A spring-applied brake needs a fixed face for its lined disc to press against. That is this piece; one brake per robot joint, 400 joints a year.

It rests on the ends of three posts, 5.5 across, on a 75 circle at 15°, 135° and 255°. Taking the post ends as zero, the motor's winding begins 5.0 mm beyond them, and nothing may touch it. An M3 countersunk screw goes down through each post.

The lining, 52 to 68 across, presses on the post side with 193 N and drags with 2 N m. It runs dry and must stay free of oil and rust. The gap of the whole brake is 0.2 mm, so the face has to be flat. A 39.6 shaft turns through the centre; the housing round it is bored 94.

The plate must stay flat under 193 N on three supports. It is a steel ring, 84 across with a 44 bore and 2.8 thick. Taking a third of it as a beam 65 long and 20 wide with 64 N spread along it, the stress is about 64 x 65 / 8 / 26 = 20 MPa, far below the 235 at which the steel yields. Flatness depends on the sag: with 20 x 2.8³ / 12 = 36.6 mm⁴ it is about 5 x 64 x 65³ / (384 x 210000 x 36.6) = 0.03 mm, a seventh of the gap.

That thickness leaves 2.2 to the winding. It also holds the countersinks, 6.72 across, with 1.1 of metal below them, so the screw heads lie flush.

S235 sheet is laser cut, then ground on both faces, because a cut sheet isn't flat enough for a 0.2 gap. The holes are drilled and countersunk afterwards. Nickel plating keeps rust off a friction face that can't be oiled. The 44 bore clears the shaft by 2.2, and the ring reaches past the lining on both sides.

The model, in build123d:

```python
"""Brake plate."""

from build123d import *

CLEARANCE = {2: 2.2, 2.5: 2.9, 3: 3.4, 5: 5.5}
SINK_D = 6.72  # ISO 10642 M3
BRAKE_POSTS = (75, 3, 15)
BRAKE_D = 84
BRAKE_BORE = 44
PLATE_T = 2.8


def angles(circle):
    _, count, first, *step = circle
    return [first + k * (step[0] if step else 360 / count) for k in range(count)]


def on(circle, z, facing=1):
    """The places of a hole circle on a face at z that looks toward +z (1) or -z (-1)."""
    return [Rot(0, 0, angle) * Pos(circle[0] / 2, 0, z) * Rot(0 if facing > 0 else 180, 0, 0) for angle in angles(circle)]


with BuildPart() as plate:
    with BuildSketch():
        Circle(BRAKE_D / 2)
        Circle(BRAKE_BORE / 2, mode=Mode.SUBTRACT)
    extrude(amount=PLATE_T)
    with Locations(*on(BRAKE_POSTS, PLATE_T)):
        CounterSinkHole(CLEARANCE[3] / 2, SINK_D / 2, counter_sink_angle=90)

result = plate.part
```
